Our robot has a rubber contact strip low in its round nose, and the strip needs something firm behind it. All radii are from the robot's turning centre, heights from the floor. The strip is self-adhesive. Its back is an arc of 418 mm radius, from 32 to 52 mm high and 250 mm to either side; its 3 mm lead leaves at the middle, 42 mm up.

Above it is the scanner's slot. The slot's aluminium floor has its underside at 52 mm and the same 418 mm front radius, 190 mm to either side. The slot's flat back wall, 2 mm thick and 68 mm high, ends 202.5 mm to either side, and the view must stay open up to there. Beyond that, people can see into the machine: the cover's slot runs back to 333 mm ahead of the centre, the cover's side walls stand 277 mm out, measured inside, and the deck is 128 mm up. Please close that too.

A foot may push anywhere with 150 N. 100 a year, black.

One 3 mm strip of 5052, laser-cut flat and rolled to 418 mm outside, backs the rubber and closes the slot's corners. It matches the slot's aluminium floor, so it can be welded under it and coated black with it.

Over the middle it is 20 mm high, just the strip's height, and leaves the view free. At 29° to either side, where the back wall ends (418 × sin 29° = 202.6 mm), it steps up to 96 mm and meets the deck. It goes on to 41°. That end lies 315 mm ahead of the centre, 18 mm behind the end of the cover's slot, so nothing shows past it from the side. For that alone 39.5° would do, but from ahead such an end, 266 mm out, would leave a gap of 11 mm to the cover's side wall at 277 mm. At 41° the end is 274 mm out; the 3 mm left there let the cover slide on. It also backs the strip over its full width.

The rail is also welded to the back wall's ends. The worst push is on its free end, 88 mm farther on. Alone, the rail would see 150 × 88/144 = 92 MPa at that weld, and beside a weld this sheet softens to a yield of about 90. What holds it is weaker still: the 2 mm wall and the 20 mm strip below it have only 68 × 2²/6 + 20 × 3²/6 = 75 mm³, and 150 × 88/75 = 176 MPa. So each high end needs a stay behind it, which the deck still lacks and its designer must add before the rail is made: an upright 3 mm steel gusset at 40°, square to the rail and touching it, welded under the deck, 25 mm deep there and tapering to 5 mm at its foot, 35 mm above the floor. This shape leaves the front castors room to swivel. A push on the end's lower edge, 96 mm below the deck, puts 150 × 96/(3 × 25²/6) = 46 MPa into the steel at the deck. The most is 20 mm above that edge, where the stay is 8.7 mm deep: 150 × 20/(3 × 8.7²/6) = 79 MPa. The steel yields at 355. Under that push the stay gives about 1 mm with the deck, and the rail's end alone, at 41° and 88 mm beyond the wall, over 2 mm. So the wall keeps a third of the push at most: 50 × 88/75 = 59 MPa, and 50 × 88/144 = 31 MPa in the rail, both under 90. A 5 mm hole at the middle passes the lead.

The part in CadQuery (millimetres):

```python
"""Edge rail. The upright backing of the front sensitive edge, rolled about the turning centre; its ends rise to the deck and shut the slot's corners.
The turning centre is x = y = 0, the front is -y, and z = 0 is the rail's lower edge, 32 mm above the floor."""

import cadquery as cq

NOSE = 457
WALL = 3
SLOT_Z = (54, 121)
LEAD_HOLE = 5
TRIM_T = 2
DECK_Z = 128
FRONT_EDGE = (35, 20, 250)
EDGE_R = NOSE - WALL - 1
EDGE_RAIL_R, EDGE_RAIL_T, EDGE_RAIL_ANGLES = EDGE_R - FRONT_EDGE[0], 3, (29, 41)  # between these angles its ends rise to the deck; each needs a stay at 40, which the deck still lacks

EDGE_Z = SLOT_Z[0] - TRIM_T - FRONT_EDGE[1]

rise, end = EDGE_RAIL_ANGLES
rail = cq.Workplane("XY")
for start, arc, height in ((-rise, 2 * rise, FRONT_EDGE[1]), (-end, end - rise, DECK_Z - EDGE_Z), (rise, end - rise, DECK_Z - EDGE_Z)):
    rail = rail.union(
        cq.Workplane("XZ")
        .moveTo(EDGE_RAIL_R - EDGE_RAIL_T, 0)
        .rect(EDGE_RAIL_T, height, centered=False)
        .revolve(arc, (0, 0, 0), (0, 1, 0))
        .rotate((0, 0, 0), (0, 0, 1), start - 90)
    )

lead_hole = (
    cq.Workplane("XZ", origin=(0, -EDGE_RAIL_R, FRONT_EDGE[1] / 2))
    .circle(LEAD_HOLE / 2)
    .extrude(2 * EDGE_RAIL_T, both=True)
)

result = rail.cut(lead_hole)
```
